The lid of our centrifuge turns on a single axle across its full width. Please design that axle.

All positions are distances to either side of the machine's middle. The fixed hinge arms lie from 132 to 135 mm. Lugs on the lid flank each arm, from 128 to 130.5 and from 136.5 to 139 mm. Arms and lugs have Ø8.2 holes. The lid's steel side walls, from 148.5 to 150 mm, have Ø8.6 holes, and a plastic cover begins at 150.7 mm. Two coil springs surround the axle, 11 mm inside when wound tight.

The axle is pushed in from one side before the cover goes on, and must not wander afterwards.

People push the open lid back with 50 N, 301 mm from the hinge. The lid's stops act about 8.6 mm from the axis, so each arm loads the axle with 50 x 301 / 8.6 / 2 = 875 N.

Spills may reach it. Make 2,000 a year.

A straight Ø8 rod fits the Ø8.2 holes with room to turn and leaves 1.5 mm to the wound springs.

Each arm pulls on the rod between two lugs whose centres are 8.5 mm apart. Taken as a short beam, the rod sees 875 x 8.5 / 4 / (π x 8³ / 32) = 37 MPa. That is low for any stainless steel, so I choose 303, which turns easily and doesn't rust from spills.

The rod is 300.4 mm long. It reaches through both side walls and ends 0.5 mm short of the cover. Near each end is a groove, Ø6 and 0.75 mm wide, for a 0.7 mm retaining clip. The clips sit just inside the side walls, with 0.2 mm of play, so the rod can't move either way. The grooves lie outside the lugs, where the rod carries almost no bending.

Both ends have a 0.3 mm chamfer, which helps the rod through its row of holes.

CAD program (OpenSCAD, mm):

```openscad
// Hinge rod.

$fn = 96;

SKIN = 1.5;
ROD_D = 8;
LID_PLATE_HALF = 150;
CLIP_X = LID_PLATE_HALF - SKIN - 0.9;

ROD = [
    [ROD_D / 2 - 0.3, LID_PLATE_HALF + 0.2],
    [ROD_D / 2, LID_PLATE_HALF - 0.1],
    [ROD_D / 2, CLIP_X + 0.75],
    [3, CLIP_X + 0.75],
    [3, CLIP_X],
    [ROD_D / 2, CLIP_X]
];

rotate_extrude()
    polygon(concat(
        [[0, ROD[0][1]]],
        ROD,
        [for (i = [len(ROD) - 1 : -1 : 0]) [ROD[i][0], -ROD[i][1]]],
        [[0, -ROD[0][1]]]
    ));
```
